This is the load-bearing core of a prosthetic finger's middle link. Origin on its first hinge pin; x to the fingertip, y to the back, z along the pin. The second pin is parallel, at x 26. Both pins are 2.95 mm. The second has a 3.08 mm knurl under its head, which is pressed into this part on the −z side.

First joint: this part turns up to 100° in a 7.6 mm slot. The knuckle round that slot, with its cover, has 9.6 mm radius and is 16 mm wide. A 0.7 mm cord arrives on the palm side at 5.5 mm radius, z 2.5, and ends here in a crimped stop.

Second joint: the next link's tongue is 6 mm wide and swings 60°, starting up to 10° toward the back. A rubber hood goes over the joint, 7 mm inside radius and 12 mm inside width.

A second cord crosses from the back of the first joint (3 mm radius, z −4.8) to the palm side of the second (4.5 mm, z −2). A 2 mm elastic runs along the back. The finger's shell has a bore of 19.6 × 15 mm up to x 12.

A snag puts 20 N on the fingertip, 48 mm from the first pin. Forty a year.

Cords have to cross this link at a slant between two hinges only 26 mm apart. Powder-printed PA12 gives those channels without drilling. Both pin bores are then reamed parallel in one jig, and a cord with polishing paste, drawn to and fro, smooths the groove, whose 0.7 mm root is too narrow for tumbling stones.

The near end is a tongue 7 mm wide, with a grooved lobe for the arriving cord and a pocket for its stop. The pocket makes the weakest section, about 4.7 × 7 mm. There 20 N × 42.5 mm over 38 mm³ gives 22 MPa in bending. The second cord pulls beside that section with 20 × 22 / 4.5 = 98 N and brings one edge to roughly 40 MPa. That is close to PA12's 48 MPa, so a snag is to be tested. A 0.5 mm rim on the groove's open face keeps the cord out of the gap beside the tongue.

Behind the knuckle's sweep a collar of 19.2 × 14.6 mm carries the shell and ends at x 12. On its palm side it is cut level with the shaft, where only a fin would be left. The far end is a fork with a 6.6 mm slot and cheeks of 2.65 mm. The crossing cord has a 2 mm bore that it never touches, and the elastic has one of 2.6 mm.

The part in build123d (millimetres):

```python
"""Middle bone."""

import math
from collections import namedtuple
from build123d import *

MIDDLE_LENGTH = 26
Knuckle = namedtuple("Knuckle", "radius half edge tail rim root open shut tongue width drum boss sheave side lobe")
MCP = Knuckle(13.5, 8.1, 5.5, 15, 7, 9, 0, 90, 6, 7, 10, 5.5, 0, 1, 260)
PIP = Knuckle(9.6, 8, 6.5, 20, 3, 7, 0, 100, 3.5, 7, 0, 3, 5.5, -1, 250)
DIP = Knuckle(8, 7, 5.5, 11, 2.4, 6, -10, 60, 3.5, 6, 0, 0, 4.5, 1, 238)
THUMB_KNUCKLE = Knuckle(9.6, 8, 6.5, 11, 3, 7, -12, 46, 4.5, 7, 7, 5.8, 4.5, 1, 225)
PLAY = 0.3
SLIP = 0.2
BOND = 0.05
LEAD_IN = 0.3
COVER_WALL = 1
PIN_HOLE = 3
CORD_D, CORD_BORE, CORD_HOLE, CORD_LANE, REBATE, FLANK = 0.7, 2, 1.2, 1.2, 1.5, 0.8  # a way that the cord never touches, a hole under its stop, its groove
DRUM_FLANK, DRUM_RIM = 1.5, 0.4  # a drum is a V from rim to rim, which leads a slack tendon back into its groove
CORD_RIM, RIM_CROWN = 0.5, 0.4  # the rim that keeps a coupling cord on its boss or sheave: its height, and its crown, which is half as wide as its foot
CORD_STOP, TENDON_STOP, STOP_WALL = 2.6, 3.4, 1  # pockets for the brass stops that are crimped on the cords' ends
Trimmer = namedtuple("Trimmer", "at push slope")
TRIMMERS = {MCP: Trimmer(11.2, -1, 0), PIP: Trimmer(9.6, 1, 54), THUMB_KNUCKLE: Trimmer(10.4, 1, 0), None: Trimmer(11.3, 1, 0)}  # set screws that trim a cord behind its boss, none of them in this part; the last is for the thumb's first joint
TRIM_LENGTH = 5
TRIM_SPAN = 2.8
TRIM_POST = 1.5
TRIM_TRAVEL = 2.6
PIP_STOP_MOUTH, STOP_MOUTH_D = (-23.5, -2), 3.2  # on the link before this one, where the pocket of the crossing cord's stop opens: along and across that link, from the first pin
ELASTIC_BORE = 2.6
COLLAR_SLIM = 0.7
SHAFT_WIDTH = 7
SHAFT_WALL = 0.9
MIDDLE_COLLAR = 12
PROXIMAL_GRIP_DEPTH = 10.9
DISC_WIDTH = 6
CMC_BOSS = 5.5
CMC_LEVEL = -(DISC_WIDTH / 2 + PLAY + CORD_LANE / 2)  # of the coupling cord at the thumb's first joint
M2 = 2
SCREW_PILOT = 1.7
CUT = Mode.SUBTRACT


def outline(corners, plane=Plane.XY, grow=0):
    """A face through corners (u, v, radius), grown all round."""
    points, runs = [Vector(u, v) for u, v, _ in corners], []
    hand = math.copysign(1, sum(a.cross(b).Z for a, b in zip(points, points[1:] + points[:1])))
    for k, (p, (_, _, r)) in enumerate(zip(points, corners)):
        a, b = (points[k - 1] - p).normalized(), (points[(k + 1) % len(points)] - p).normalized()
        half, inward, convex = math.radians(a.get_angle(b)) / 2, (a + b).normalized(), hand * math.copysign(1, b.cross(a).Z)
        room = 0.49 * min((points[k - 1] - p).length, (points[(k + 1) % len(points)] - p).length)
        p, r = p - inward * (convex * grow / math.sin(half)), min(r, room * math.tan(half)) + convex * grow if r else 0
        runs.append([p + a * (r / math.tan(half)), p + inward * (r / math.sin(half) - r), p + b * (r / math.tan(half))] if r > 0 else [p])
    edges = []
    for run, after in zip(runs, runs[1:] + runs[:1]):
        if len(run) > 1:
            edges.append(Edge.make_three_point_arc(*run))
        edges.append(Edge.make_line(run[-1], after[0]))
    return plane * Face(Wire(edges))


def prism(corners, plane=Plane.XY, start=-300, end=300, grow=0):
    """That outline, drawn along the plane's normal."""
    return Solid.extrude(outline(corners, plane.offset(start), grow), plane.z_dir * (end - start))


def oblong(u0, u1, v0, v1, r=0):
    return [(u0, v0, r), (u1, v0, r), (u1, v1, r), (u0, v1, r)]


def brick(x0, x1, y0, y1, z0, z1):
    return Solid.make_box(x1 - x0, y1 - y0, z1 - z0, Plane((x0, y0, z0)))


def rod(a, b, d):
    way = Vector(b) - Vector(a)
    return Solid.make_cylinder(d / 2, way.length, Plane(a, z_dir=way))


def seat_bore(mouth, end, d):
    """A bore for a fit, with a lead-in at its mouth."""
    way = Vector(end) - Vector(mouth)
    return rod(mouth, end, d) + Solid.make_cone(d / 2 + LEAD_IN, d / 2, LEAD_IN, Plane(mouth, z_dir=way))


def barrel(joint, grow, tail):
    """A knuckle: round about its pin, with a straight tail toward the wrist."""
    radius, length = joint.radius + grow, tail + 2 * joint.radius
    with BuildPart() as part:
        with BuildSketch():
            with Locations((-length / 2, 0)):
                SlotCenterToCenter(length, 2 * radius)
        extrude(amount=joint.half + grow, both=True)
        fillet(part.edges().filter_by(Plane.XY), joint.edge + grow)
        split(bisect_by=Plane.YZ.offset(-tail), keep=Keep.TOP)
    return part.part


def swept_room(joint):
    """What the knuckle before a link takes up when the joint is shut."""
    return Rot(0, 0, joint.shut) * barrel(joint, PLAY, 30)


def tongue_slot(joint, roof):
    """The slot that the next tongue swings in. Its roof is the stop against overextension."""
    rise = math.tan(math.radians(1 - joint.open))
    return [(-joint.root, -20, 0), (20, -20, 0), (20, roof + 20 * rise, 0), (0, roof, 0), (-joint.root, roof, 2)]


def boss_level(joint):
    """How far to the side the coupling cord lies that leaves this joint."""
    return joint.side * (joint.width / 2 + PLAY + CORD_LANE / 2)


def sheave_level(joint):
    """How far to the side the one lies that arrives."""
    return -joint.side * (joint.width / 2 - REBATE + CORD_D * 0.7)


def groove_level(level):
    """On its boss a cord steps out from that level, behind the rim."""
    return level + math.copysign(RIM_CROWN, level)


def crossing(boss, sheave, length):
    """The slant of a coupling cord, from the back of one joint to the palm side of the next."""
    return math.degrees(math.asin((boss + sheave) / length))


def polar(radius, angle, z=0):
    return Vector(radius, 0, z).rotate(Axis.Z, angle)


def coupling_bore(boss, level, far, length, skip):
    """The straight way of a coupling cord through a bone. The cord is a tangent to boss and sheave, so it keeps its place in the bone, and rubs nowhere."""
    slant = crossing(boss, far.sheave, length)
    start, stop = polar(boss, 90 - slant, groove_level(level)), polar(far.sheave, 270 - slant, sheave_level(far)) + Vector(length, 0)
    return rod(start + (stop - start).normalized() * skip, stop - (stop - start).normalized() * 3, CORD_BORE)


def cord_rim(radius, face, inward):
    """The rim on the open face of a boss or sheave. It keeps the coupling cord out of the gap between tongue and cheek."""
    root, crown, foot = radius - CORD_D / 2, face + inward * RIM_CROWN, face + 2 * inward * RIM_CROWN
    return turned((0, face), (root + CORD_RIM, face), (root + CORD_RIM, crown), (root, foot), (0, foot))


def boss_recess(boss, level, corners):
    """What is taken out of a cheek round the boss that its coupling cord rolls on."""
    side = math.copysign(1, level)
    face, floor = level - side * CORD_LANE / 2, groove_level(level) + side * CORD_LANE / 2
    return prism(corners, Plane.XY, *sorted((face, floor))) - rod((0, 0, -20), (0, 0, 20), 2 * boss - CORD_D) - cord_rim(boss, face, side)


def boss_lane(joint):
    """All that the cord sweeps as the joint shuts, and its lane back to the slot's root."""
    low, high, last = joint.boss - CORD_LANE / 2, joint.boss + CORD_LANE / 2, polar(20, -joint.shut - 20)
    return [(-joint.root, low, 0), (0, low, 0), (0, 0, 0), (last.X, last.Y, 0), (20, last.Y, 0), (20, high, 0), (-joint.root, high, 0)]


def cord_line(joint):
    """The line of the coupling cord behind a boss, at its trimmer: Y is the way that the screw pushes."""
    boss, level = (joint.boss, boss_level(joint)) if joint else (CMC_BOSS, CMC_LEVEL)
    return Pos(-TRIMMERS[joint].at, boss, level) * Rot(90 - 90 * TRIMMERS[joint].push, 0, 0)


def stop_seat(joint):
    """Where that cord's stop bears. X is the way that the cord pulls."""
    slope = TRIMMERS[joint].slope
    return cord_line(joint) * Pos(-TRIM_SPAN, 0) * Rot(0, 0, slope) * Pos(-STOP_WALL - (TRIM_POST if slope else 0), 0)


def cord_anchor(joint, mouth):
    """Behind a boss: the trimmer's bay between two rounded posts, its screw's hole, a short way on, and the pocket of the cord's stop, out to its mouth."""
    side, deep, line, seat = CORD_HOLE / 2, TRIM_TRAVEL + CORD_D / 2, cord_line(joint), stop_seat(joint)
    (x0, y0, _), (x1, y1, _) = ((line.inverse() * seat * Pos(-0.5, way * side)).position for way in (-1, 1))
    corner = side * math.tan(math.radians(TRIMMERS[joint].slope / 2))
    bay = [(x0, y0, 0), *[(corner - TRIM_SPAN, -side, TRIM_POST)] * bool(corner), (2 * TRIM_SPAN, -side, 0), (2 * TRIM_SPAN, side, 0), (TRIM_SPAN - side, side, TRIM_POST),
           (M2 / 2, deep, 0), (-M2 / 2, deep, 0), *[(side - TRIM_SPAN, side, TRIM_POST)] * (not corner), (x1, y1, 0)]
    return [line * prism(bay, Plane.XY, -side, side), line * rod((0, -TRIM_LENGTH, 0), (0, deep, 0), SCREW_PILOT), line * rod((0, -TRIM_LENGTH + side, 0), (0, -20, 0), M2 + SLIP),
            rod(seat.position, mouth, CORD_STOP)]


def pip_stop_mouth():
    """Where that pocket opens, just outside the shell of the link before this one."""
    along, across = PIP_STOP_MOUTH
    return Vector(along, -PROXIMAL_GRIP_DEPTH, across) + (Vector(along, -PROXIMAL_GRIP_DEPTH, across) - stop_seat(PIP).position).normalized() * STOP_MOUTH_D


def fork(joint, wall=COVER_WALL + BOND):
    """A bone's head: slot, pin hole, room for the next tongue's drum, the boss of the coupling cord, and a groove for the elastic."""
    slot = joint.width / 2 + PLAY
    with BuildPart() as part:
        add(barrel(joint, -wall, joint.tail))
        extrude(outline(tongue_slot(joint, joint.tongue + PLAY)), slot, both=True, mode=CUT)
        if joint.drum:
            extrude(sector(1, joint.drum + DRUM_FLANK + PLAY, joint.lobe - joint.shut - 5, 270), slot, both=True, mode=CUT)
        if joint.boss:
            add(boss_recess(joint.boss, boss_level(joint), boss_lane(joint)), mode=CUT)
        add([seat_bore((0, 0, side * (joint.half - wall)), (0, 0, 0), PIN_HOLE) for side in (-1, 1)], mode=CUT)
        top = 20 if wall else joint.tongue + ELASTIC_BORE
        extrude(outline([(-joint.tail, joint.tongue - 0.1, 0), (0, joint.tongue - 0.1, 0), (20, -joint.tongue, 0), (20, top, 0), (-joint.tail, top, 0)]), ELASTIC_BORE / 2 + 0.1, both=True, mode=CUT)
    return part.part


def tongue(joint):
    """The near end of a bone. Its palm side is a lobe, with a groove for the tendon and a rebate for the coupling cord; each cord ends in a pocket in its back."""
    lobe, half, flank = joint.drum + DRUM_FLANK if joint.drum else joint.sheave + FLANK, joint.width / 2, -joint.side
    with BuildPart() as part:
        with BuildSketch():
            Circle(joint.tongue)
            Rectangle(joint.radius + 1, 2 * joint.tongue, align=(Align.MIN, Align.CENTER))
            add(sector(1, lobe, joint.lobe, 360))
        extrude(amount=half, both=True)
        chamfer(part.edges().filter_by(Plane.XY).filter_by(lambda e: e.center().X < joint.radius), LEAD_IN)
        Hole(PIN_HOLE / 2)
        if joint.drum:
            add(cord_groove(joint.drum, -CORD_LANE / 2, CORD_LANE / 2, 1.5), mode=CUT)
            mouth = half - DRUM_RIM
            add(turned((joint.drum, -CORD_LANE / 2), (lobe, -mouth), (lobe + 1, -mouth), (lobe + 1, mouth), (lobe, mouth), (joint.drum, CORD_LANE / 2)) & brick(-20, 20, -20, -joint.tongue, -20, 20), mode=CUT)
            add(rod((joint.drum, 1.5, 0), (joint.drum, joint.tongue + 1, 0), TENDON_STOP), mode=CUT)
        if joint.sheave:
            add(cord_groove(joint.sheave, *sorted((flank * (half - REBATE), flank * half)), 1) - cord_rim(joint.sheave, flank * half, -flank), mode=CUT)
            add(brick(joint.sheave - CORD_STOP / 2, joint.sheave + CORD_STOP / 2, 1, joint.tongue + 1, *sorted((flank * (half - CORD_STOP + PLAY), flank * half))), mode=CUT)
    return part.part


def cord_groove(radius, z0, z1, end):
    """Round the palm side of a tongue, and up its front to the stop's pocket."""
    root = radius - CORD_D / 2
    way = [(-20, 0, 0), (-20, -20, 0), (root + CORD_LANE, -20, 0), (root + CORD_LANE, end, 0), (root - 0.1, end, 0), (root - 0.1, 0, 0)]
    return prism(way, Plane.XY, z0, z1) - rod((0, 0, -20), (0, 0, 20), 2 * root)


def elastic_bore(near, height, end):
    """The elastic's way from the back of one tongue, to that height at the end of the shaft."""
    start, stop = Vector(near.radius + PLAY, near.tongue + ELASTIC_BORE / 2 + BOND), Vector(end, height)
    return rod(start - (stop - start).normalized() * 4, stop + (stop - start).normalized() * 0.5, ELASTIC_BORE)


def collar_section(joint, grow=0):
    half = joint.half - COLLAR_SLIM + grow
    return oblong(-joint.radius - grow, joint.radius + grow, -half, half, joint.edge + grow)


def collar(joint, carried, end):
    """The collar that carries a shell, cut back to clear the knuckle before it."""
    return prism(collar_section(carried), Plane.YZ, 0.55 * joint.radius if joint is not MCP else 0.8 * joint.radius, end) - swept_room(joint)


def sector(r0, r1, start, end, z=0):
    with BuildSketch(Plane.XY.offset(z)) as sketch:
        with BuildLine():
            inner, outer = CenterArc((0, 0), r0, start, end - start), CenterArc((0, 0), r1, start, end - start)
            Line(inner @ 0, outer @ 0)
            Line(inner @ 1, outer @ 1)
        make_face()
    return sketch.sketch


def turned(*profile):
    """A round piece from its half section (r, z)."""
    with BuildPart() as part:
        with BuildSketch(Plane.XZ):
            Polygon(*profile, align=None)
        revolve(axis=Axis.Z)
    return part.part


near = PIP
far = DIP
length = MIDDLE_LENGTH
carried = PIP
collar_end = MIDDLE_COLLAR
flush = True

tail = length - far.tail
deep, shallow = (min(joint.tongue + ELASTIC_BORE + SHAFT_WALL, PIP.radius - 0.5) for joint in (near, far))
with BuildPart() as part:
    add(collar(near, carried, collar_end))
    if flush:  # a short collar ends level with the shaft on the palm side, where the knuckle's room would leave only a fin
        split(bisect_by=Plane.XZ.offset(deep), keep=Keep.BOTTOM)
    extrude(outline([(collar_end - 1, deep, 0), (tail, shallow, 0), (tail, -shallow, 0), (collar_end - 1, -deep, 0)]), SHAFT_WIDTH / 2, both=True)
    add(Pos(length, 0) * fork(far))
    add(elastic_bore(near, far.tongue + ELASTIC_BORE / 2, tail + 0.5), mode=CUT)
    add(tongue(near))
    add(coupling_bore(near.boss, boss_level(near), far, length, near.radius - 3), mode=CUT)
    if far.boss:
        add([Pos(length, 0) * way for way in cord_anchor(far, pip_stop_mouth())], mode=CUT)

result = part.part
```
